- Two of these grip 1 mm flux-cored solder wire between them and push it toward a soldering iron at 50 mm/s.
- One is driven by a 5 mm motor shaft with 0.2 N m; the shaft has a flat 0.5 mm deep and ends 12.15 mm from the roller's inner end. The other turns freely on a 4.96 mm pin with 14.4 mm of length for it. One design should serve both places.
- Each carries a brass gear at its inner end: module 1, 16 teeth, 3 mm wide, bore 8.5 mm.
- The wire's centre runs 5.5 mm from that end.
- The axes stand 16.5 mm apart with wire in the nip, and 16.0 mm when it is empty; the rollers must not touch then.
- A spring presses them together with 14 N. The wire must not slip or be flattened.
- Flux is sticky and mildly corrosive.
- 600 a year.

The grip comes from the diameter. With wire in the nip the axes are 16.5 mm apart, so a 15.7 mm tread leaves 0.8 mm and each roller bites 0.1 mm into the wire. Empty, 0.3 mm remains between them. The tread is knurled and only 4 mm wide, from 4 to 8 mm, which covers the wire's line. The rest of the body is 12 mm in diameter.

A spigot of 8.53 mm takes the gear with 0.03 mm of press, so gear and roller turn as one without a key. The 5.02 mm bore fits the motor shaft and also runs on the pin. An M3 set screw, 10.6 mm from the inner end, holds the driven roller; in the other its hole stays empty.

I use 420 stainless, which resists flux and can be hardened against wear at the knurl. It is turned, knurled and hardened, then ground in the bore and on the spigot.

CAD program (OpenSCAD, mm):

```openscad
// Feed roller.

$fn = 96;

GEAR_W = 3;
GEAR_BORE = 8.5;
ROLLER_D = 15.7;
ROLLER_L = 14;
ROLLER_SCREW = 10.6;
ROLLER_BORE = 5.02;
ROLLER_SPIGOT = GEAR_BORE + 0.03;
ROLLER_TREAD = [4, 8];

eps = 0.01;

bore = ROLLER_BORE / 2;
spigot = ROLLER_SPIGOT / 2;
tread = ROLLER_D / 2;
near = ROLLER_TREAD[0];
far = ROLLER_TREAD[1];
fillet = 0.6;

function arc(centre, r, from, to, steps = 24) =
    [for (i = [0:steps])
        let (a = from + (to - from) * i / steps)
        centre + r * [cos(a), sin(a)]];

// Half section of (radius, height), turned about z.
module body() {
    rotate_extrude()
        polygon(concat(
            [[bore, 0], [spigot - 0.3, 0], [spigot, 0.3], [spigot, GEAR_W], [6, GEAR_W]],
            arc([6 + fillet, near - fillet], fillet, 180, 90),
            [[tread, near], [tread, far]],
            arc([6 + fillet, far + fillet], fillet, 270, 180),
            [[6, ROLLER_L - 0.5], [5.5, ROLLER_L], [bore, ROLLER_L]]
        ));
}

difference() {
    body();

    // M3 screw hole, from the +x side into the bore
    translate([0, 0, ROLLER_SCREW])
        rotate([0, 90, 0])
            cylinder(d = 3, h = 6 + eps);
}
```
